Floor and long sides of a 5 kg tap-off box that hangs from busbar trunking; cords pull 80 N. Origin: outlet centre, floor underside. Points are x/y in mm, x along the run.

End walls 180 wide and 1.5 thick, outer faces at x -34 and 278, pass the floor with legs 8 deep. The lid covers x -41 to 283, y ±92, and seals at z 91.5.

Through the floor: live contacts, x -3 to 9, y ±39, needing 5.5 of air; earth contact to y 62; a 4.2 x 14 blade, -17/46; hooks 14 wide at x 32 and 200, y ±66.5 to ±84.5.

On it: M4 threads 0/±79, 56/-54, 56/46, 16.8/±81, 215.2/±81; 7.1 standoffs 172/±79.5; M4 studs 100/54, 240/-60.

Sides, as x/z: sockets at y -91, 32 mm collars 72/29, 149/29, M4 threads 38 square; opposite, 3 mm rivets 57/18, 57/38; both, 4 mm pivots 270/41, M25 glands 241/29.

4,000 yearly.

One channel with two bends gives the floor and both sides. I punch it on a turret press from 1 mm galvanised steel and fold it, because 4,000 a year with this many holes doesn't justify a die of its own. It is 318 mm long, 182 wide and 91.5 high.

The floor stops 4.5 mm short of each end so that the end walls can pass, and the corners are notched for their legs. The floor's four corners beside these notches, at y ±88, each have a 1 mm chamfer at 45°, because square ones would bite 0.3 mm into the end walls' bends, which have an inside radius of 1.5 mm. The contact opening, 26 x 110 mm, leaves 7 mm of air along the run beside the live contacts, where 5.5 is needed. The blade has its own 10 x 20 mm hole. Hook openings are 15 mm wide, half a millimetre clear on each side.

A 1 mm sheet holds barely one and a half turns of M4, so the threads are clinch nuts in 5.4 mm holes. The gland entries are 25.4 mm discs sheared 0.7 mm deep, which keep the box closed until one is knocked out.

CAD program (CadQuery, mm):

```python
"""Box body."""

import cadquery as cq

SIDES = (-1, 1)
SHEET = 1
CLINCH = {4: (5.4, 7.9, 2), 5: (6.4, 8.7, 2)}  # hole, body, height
JAW_X = 3
BLADE_X = -17
BLADE_Y = 46
BODY_X, BODY_Y, BODY_H = (-37, 281), 91, 91.5
END_X = (-34, 278)
END_T = 1.5
LEG_FLANGE = 8
KNOCKOUT_SHEAR = 0.7
KNOCKOUT_X = 241
KNOCKOUT_Z = 29
SIDE_KNOCKOUT_D = 25.4  # for M25 glands, which the lid's sides clear
PIVOT_X = 270
PIVOT_Z = 41
PIVOT_D = 4
MOUTH_Y, MOUTH_L, MOUTH_W = 8, 26, 108  # where the contacts pass through the floor
CATCH_X = 57
CATCH_RIVETS = (18, 38)
SOCKETS = (72, 149)
SOCKET_Z = 29
SOCKET_HOLES = 38
PORT_D = 32
RAIL_X = 172
RAIL_HOLE_Y = 79.5
CARRIER_HOLES = [(0, 79 * s) for s in SIDES] + [(56, -54), (56, 46)]  # the rear two keep clear of live parts inside the box
EARTH_STUDS = [(100, 54), (240, -60)]
CLAMP_X = 32
CLAMP_Y = 72
CLAMP_W = 14
HOOK_X = 200  # the rear hooks stand behind the second socket
SHANK = (3.8, 12)
SADDLE_L = 16
SADDLE_SCREW = 9
SADDLES = [x + ((CLAMP_W + SADDLE_L) / 2 + 0.2) * s for x, s in zip((CLAMP_X, HOOK_X), SIDES)]

# the bent channel, with the inside radius SHEET
bend = 2 * SHEET
y = BODY_Y - SHEET
body = (
    cq.Workplane("YZ", origin=(BODY_X[0], 0, 0))
    .moveTo(-BODY_Y, BODY_H)
    .lineTo(-BODY_Y, bend)
    .tangentArcPoint((bend, -bend))
    .lineTo(BODY_Y - bend, 0)
    .tangentArcPoint((bend, bend))
    .lineTo(BODY_Y, BODY_H)
    .lineTo(y, BODY_H)
    .lineTo(y, bend)
    .tangentArcPoint((-SHEET, -SHEET))
    .lineTo(-BODY_Y + bend, SHEET)
    .tangentArcPoint((-SHEET, SHEET))
    .lineTo(-y, BODY_H)
    .close()
    .extrude(BODY_X[1] - BODY_X[0])
)

# the end walls pass the floor
end_gaps = (
    cq.Workplane("XY")
    .pushPoints([(x, 0) for x in BODY_X])
    .rect(2 * (END_X[0] + END_T - BODY_X[0]), 2 * BODY_Y)
    .extrude(3)
)
# and so do their legs
leg_gaps = (
    cq.Workplane("XY")
    .pushPoints([(x, BODY_Y * s) for x in BODY_X for s in SIDES])
    .rect(2 * (END_X[0] + LEG_FLANGE + 0.5 - BODY_X[0]), 6)
    .extrude(5)
)
# chamfers keep the floor's corners beside the legs out of the end walls' bends
corner_chamfers = (
    cq.Workplane("XY")
    .pushPoints([(x, (BODY_Y - 3) * s) for x in (END_X[0] + END_T, END_X[1] - END_T) for s in SIDES])
    .polygon(4, 2)  # a square on its tip, which takes 1 mm off at 45°
    .extrude(SHEET)
)
floor_windows = (
    cq.Workplane("XY")
    .pushPoints([(JAW_X, MOUTH_Y)])
    .rect(MOUTH_L, MOUTH_W + 2)
    .pushPoints([(BLADE_X, BLADE_Y)])
    .rect(10, 20)
    .pushPoints([(x, (CLAMP_Y + SHANK[0]) * s) for x in (CLAMP_X, HOOK_X) for s in SIDES])
    .rect(CLAMP_W + 1, 19.5)
    .extrude(SHEET)
)
floor_holes = (
    cq.Workplane("XY")
    .pushPoints(CARRIER_HOLES + [(x, (CLAMP_Y + SADDLE_SCREW) * s) for x in SADDLES for s in SIDES])
    .circle(CLINCH[4][0] / 2)
    .pushPoints([(RAIL_X, RAIL_HOLE_Y * s) for s in SIDES])
    .circle(7.1 / 2)
    .pushPoints(EARTH_STUDS)
    .circle(4 / 2)
    .extrude(SHEET)
)
body = body.cut(end_gaps).cut(leg_gaps).cut(corner_chamfers).cut(floor_windows).cut(floor_holes)

socket_holes = (
    cq.Workplane("XZ", origin=(0, -BODY_Y, 0))
    .pushPoints([(x, SOCKET_Z) for x in SOCKETS])
    .circle(PORT_D / 2 + 0.2)
    .pushPoints(
        [(x + SOCKET_HOLES / 2 * i, SOCKET_Z + SOCKET_HOLES / 2 * j) for x in SOCKETS for i in SIDES for j in SIDES]
    )
    .circle(CLINCH[4][0] / 2)
    .extrude(-SHEET)
)
catch_holes = (
    cq.Workplane("XZ", origin=(0, BODY_Y, 0))
    .pushPoints([(CATCH_X, h) for h in CATCH_RIVETS])
    .circle(3.1 / 2)
    .extrude(SHEET)
)
pivot_holes = (
    cq.Workplane("XZ")
    .moveTo(PIVOT_X, PIVOT_Z)
    .circle(PIVOT_D / 2 + 0.05)
    .extrude(BODY_Y + 1, both=True)
)
body = body.cut(socket_holes).cut(catch_holes).cut(pivot_holes)

# Discs sheared part of the way in from the outer face.
for s in SIDES:
    recess, disc = [
        cq.Workplane("XZ", origin=(KNOCKOUT_X, face_y * s, KNOCKOUT_Z))
        .circle(SIDE_KNOCKOUT_D / 2)
        .extrude(KNOCKOUT_SHEAR * SHEET * s)
        for face_y in (BODY_Y, BODY_Y - SHEET)
    ]
    body = body.cut(recess).union(disc)

result = body
```
